We hang a 4.5 m steel box beam, with a robot running under it, from roof bolts. I need the piece that joins the beam's top to a pair of those bolts.

- Bolts: two M16, pointing down, 130 mm apart along the beam. Their line is 65 mm from the beam's centre line.
- Beam: weldable structural steel, top wall 12.7 mm thick, flat to 101 mm either side of the centre line. The bolts may run on through this wall.
- Worst pull on one piece: 28 kN, with the arm at full torque sideways. Bolts are tightened to about 85 kN each.
- All the pieces on a beam must end up in one plane, though the tube's top is not flat.

Indoors, painted with the beam. 900 a year.

The tightening force, not the hung load, sizes this piece. In the 12.7 mm wall alone an M16 thread is shorter than its diameter, and 85 kN would load it to about 165 MPa in shear, close to the 205 MPa at which S355 yields. With 18.7 mm of pad above, the thread is 31.4 mm long and the stress falls to about 67 MPa.

So it is a plain block of S355, sawn from flat bar and welded to the beam. It is ground after welding, which puts all the pads in one plane whatever the tube does. Pad and wall are then tapped together, so that the thread runs on without a step.

It is 190 mm long, which leaves 30 mm from each bolt's centre to the end. At 50.8 mm wide and centred on the bolts, it reaches 90.4 mm from the beam's centre line and stays on the flat.

The model, in build123d:

```python
"""Hanger pad. Welded on, ground level, and tapped together with the wall under it for the building's M16 bolts.

The origin is the middle of the pad's underside, 65 mm to the side of the beam's centre line; x runs along the beam, z points up.
"""

import math
from typing import NamedTuple
from build123d import *

HANGER_PITCH = 130
HANGER_PAD = (190, 50.8, 18.7)
PITCH = {3: 0.5, 4: 0.7, 5: 0.8, 6: 1, 8: 1.25, 10: 1.5, 12: 1.75, 16: 2}
TAP_DRILL = {3: 2.5, 4: 3.3, 5: 4.2, 6: 5, 8: 6.8, 10: 8.5, 12: 10.2, 16: 14}
CUT = Mode.SUBTRACT
WAYS = {"+X": (1, 0, 0), "-X": (-1, 0, 0), "+Y": (0, 1, 0), "-Y": (0, -1, 0), "+Z": (0, 0, 1), "-Z": (0, 0, -1)}


def facing(way, origin=(0, 0, 0)):
    """The plane at origin whose normal points that way."""
    return Plane(origin, (0, 1, 0) if "X" in way else (1, 0, 0), WAYS[way])


def corners(width, height, centre=(0, 0)):
    return [(centre[0] + i * width / 2, centre[1] + j * height / 2) for i, j in ((1, -1), (1, 1), (-1, 1), (-1, -1))]


def outline(points):
    """A face through corners (x, y) or (x, y, radius)."""
    with BuildSketch() as s:
        turn = sum(a[0] * b[1] - a[1] * b[0] for a, b in zip(points, [*points[1:], points[0]]))
        Polygon(*[p[:2] for p in points][::1 if turn > 0 else -1], align=None)
        for p in points:
            if len(p) > 2 and p[2]:
                fillet(s.vertices().sort_by_distance((p[0], p[1], 0))[0], p[2])
    return s.sketch.face()


def prism(shape, z0, z1, at=Plane.XY, mode=Mode.ADD):
    """Extrudes a face, or a list of corners, from z0 to z1 along the plane's normal."""
    face = outline(shape) if isinstance(shape, list) else shape
    return extrude(at.offset(z0) * face, z1 - z0, dir=at.z_dir, mode=mode)


def turned(profile, at=Plane.XY, mode=Mode.ADD):
    """Revolves corners (radius, height) about the plane's normal."""
    return revolve(Plane(at.origin, at.x_dir, -at.y_dir) * outline(profile), Axis(at.origin, at.z_dir), mode=mode)


class Holes(NamedTuple):
    """Like holes in the face that looks along way at level; spots are their two other coordinates."""
    way: str
    level: float
    spots: list
    d: float
    depth: float
    kind: str = "drill"
    blind: bool = False
    sunk: tuple = (0, 0)

    def points(self, down=0.0):
        k = "XYZ".index(self.way[1])
        return [Vector(*p[:k], self.level, *p[k:]) - Vector(WAYS[self.way]) * down for p in self.spots]

    def seats(self, at=Location(), lift=0.0):
        """Where the screws' heads bear."""
        return [at * facing(self.way, p).location for p in self.points(self.sunk[1] - lift)]

    def pilot(self):
        """Diameter and full depth of the drilled hole."""
        if self.kind == "tap":
            return TAP_DRILL[self.d], self.depth + 3 * PITCH[self.d] * self.blind
        return (round(self.d) - (0.2 if self.d <= 13 else 0.5), self.depth + self.blind) if self.kind == "ream" else (self.d, self.depth)

    def threads(self):
        return [{"male": False, "d": self.d, "pitch": PITCH[self.d], "from": tuple(a), "to": tuple(b)} for a, b in zip(self.points(), self.points(self.depth))]


def tapped(way, level, spots, size, depth, blind=True):
    return Holes(way, level, spots, size, depth, "tap", blind)


def drill(table, at=Location()):
    """Cuts each row of a hole table."""
    for h in table.values():
        core, deep = h.pilot()
        profile = [(0, 0), (h.sunk[0] / 2, 0), (h.sunk[0] / 2, -h.sunk[1]), (h.d / 2, -h.sunk[1])] if h.sunk[1] else [(0, 0), (h.d / 2, 0)]
        profile.append((h.d / 2, -h.depth))
        profile += [(core / 2, -h.depth), (core / 2, -deep), (0, -deep - core / 2 * math.tan(math.radians(20)))] if h.blind else [(0, -h.depth)]
        tool = turned(profile, mode=Mode.PRIVATE)
        with Locations(*[at * facing(h.way, p).location for p in h.points()]):
            add(tool, mode=CUT)


HANGER_HOLES = {"bolt": tapped("+Z", HANGER_PAD[2], [(side * HANGER_PITCH / 2, 0) for side in (-1, 1)], 16, HANGER_PAD[2], False)}

with BuildPart() as p:
    prism(corners(*HANGER_PAD[:2]), 0, HANGER_PAD[2])
    drill(HANGER_HOLES)

result = p.part
```
